- Carries the turning bell of a propeller motor in two ball bearings, and centres the propeller's hub.
- Heights count from the motor's mounting face. Bearings 6004, bore 20, lie at 6–18 and 36–48 mm, with a spacer between. A support ring fills 48–50.
- The bell's boss, bore 20, lies at 50–62. The propeller's hub sits on top of it and has a centring bore of 26 mm, 4.5 deep.
- A lock nut M20 × 1, 6 mm high, closes the stack from below, at 0–6. The floor under it is at −3.5.
- The propeller is screwed to the bell, so no drive torque passes here.
- Loads: 770 N along the axis, away from the mounting face or toward it, and a tilting moment of 40 N m in gusts, at up to 3,000 rpm.
- Rain falls on the top and mustn't reach nut or bearings through the part.
- 640 a year.

One nut has to clamp bell, ring, bearings and spacer together, so the shaft gets a head at the top and a thread at the bottom. It is turned from 420 stainless steel, hardened, and ground on its seats.

- **Head:** 25.94 mm across and 4 mm high. It bears on the bell, so thrust away from the mounting face pulls on a solid shoulder, and the same rim centres the propeller's hub.
- **Seats:** 20.01 mm in the bearings, a light press; 20.04 mm in the bell, a firm one.
- **Thread:** M20 × 1, from −2 to 8 mm. The end stays 1.5 mm off the floor.
- **Bore:** 10 mm, from below up to 60. It saves about 38 g, and its closed top keeps rain out.
- **Strength:** 40 N m on a 20/10 mm section of 736 mm³ gives 54 MPa, low for hardened steel.

CAD program (CadQuery, mm):

```python
"""Motor shaft."""

import cadquery as cq

LEAD_IN = 0.5
BEARING_ID = 20
BELL_ROOF = 50
BELL_H = 62
SHAFT_END = -2
SHAFT_THREAD_TO = 8
SHAFT_BORE = 10
PILOT_D = 26
PILOT_H = 4
SHAFT_BORE_TO = 60  # blind: the closed head keeps rain from the nut and the lower bearing
JOURNAL_PRESS, SHAFT_PRESS = 0.01, 0.04  # k5 in the bearings, s6 in the bell

SHAFT_R, PILOT_R = BEARING_ID / 2, (PILOT_D - 0.06) / 2
SHAFT_SEATS = [
    (SHAFT_R, SHAFT_THREAD_TO),
    (SHAFT_R + JOURNAL_PRESS / 2, SHAFT_THREAD_TO + 1),
    (SHAFT_R + JOURNAL_PRESS / 2, BELL_ROOF),
    (SHAFT_R + SHAFT_PRESS / 2, BELL_ROOF + 1),
    (SHAFT_R + SHAFT_PRESS / 2, BELL_H),
]
SHAFT_OUTSIDE = [
    (SHAFT_R - 0.8, SHAFT_END),
    (SHAFT_R, SHAFT_END + 0.8),
    *SHAFT_SEATS,
    (PILOT_R, BELL_H),
    (PILOT_R, BELL_H + PILOT_H - LEAD_IN),
    (PILOT_R - LEAD_IN, BELL_H + PILOT_H),
]
SHAFT_INSIDE = [
    (0, BELL_H + PILOT_H),
    (0, SHAFT_BORE_TO + 0.3 * SHAFT_BORE),
    (SHAFT_BORE / 2, SHAFT_BORE_TO),
    (SHAFT_BORE / 2, SHAFT_END),
]

# The half section of a turned piece, from (radius, height) corners.
result = (
    cq.Workplane("XZ")
    .polyline(SHAFT_OUTSIDE + SHAFT_INSIDE)
    .close()
    .revolve(360, (0, 0, 0), (0, 1, 0))
)
```
